Our robotic mower has to notice rain. Two bare metal contacts stand 6 mm apart in a shallow well on the control panel, and a water film between them closes a circuit at 3.3 V. Please design the contact; both are the same, 40,000 a year.

Take the well's floor as zero. The well is 1 mm deep, and nothing should stand above it. Below the floor the panel is 1.5 mm thick, with a 3 mm hole lined by a silicone sleeve of 1.85 mm bore, which has to seal on the contact. The circuit board's top is 2.7 mm below zero. The board is 1.6 mm thick, with a plated 2.2 mm hole, and the contact is connected there. It goes in from above, and lives in sun, rain and fertiliser dust.

This is a nail: a head that meets the water and a shank that reaches the board. At 40,000 a year I head it from brass wire, which solders well, and plate it with 5 µm of nickel against tarnish.

The nickel doesn't stand a steady 3.3 V, which dissolves the positive contact in the wet. The head's exposed 19.4 mm² carries 0.86 mg of nickel, and a current of only 0.1 mA can take that off in about 8 hours of rain. So I ask the designer of the board's circuit to feed the contacts for just 1 ms once a second, with plus and minus swapped each time. At the same current that stretches the 8 hours to about 16,000. The contact needs no other shape for it.

The shank is 2 mm thick. That stretches the 1.85 mm sleeve by 0.15 mm for a seal, and leaves 0.1 mm all round in the board's hole for solder. It is 6 mm long. The board's underside is 4.3 mm down, so 1.7 mm stands out for the joint. A 0.3 mm taper at the tip helps it into the rubber.

The head is 3.6 mm across, so it covers the 3 mm hole and sits on the well's floor. At 1 mm high it ends flush with the panel. Between the two heads 6 - 3.6 = 2.4 mm stays open, which a single drop can bridge. The rim is bevelled by 0.3 mm.

The part in OpenSCAD (millimetres):

```openscad
// Rain electrode.

$fn = 96;

RAIN_PIN_D = 2;
RAIN_PIN_L = 6;
RAIN_HEAD_D = 3.6;
RAIN_HEAD_H = 1;

// A body of revolution about z, from [radius, z] corners.
module turned(profile) {
    rotate_extrude()
        polygon(profile);
}

RAIN_PIN = [
    [0, -RAIN_PIN_L],
    [RAIN_PIN_D / 2 - 0.2, -RAIN_PIN_L],
    [RAIN_PIN_D / 2, 0.3 - RAIN_PIN_L],
    [RAIN_PIN_D / 2, 0],
    [RAIN_HEAD_D / 2, 0],
    [RAIN_HEAD_D / 2, RAIN_HEAD_H - 0.3],
    [RAIN_HEAD_D / 2 - 0.3, RAIN_HEAD_H],
    [0, RAIN_HEAD_H]
];

turned(RAIN_PIN);
```
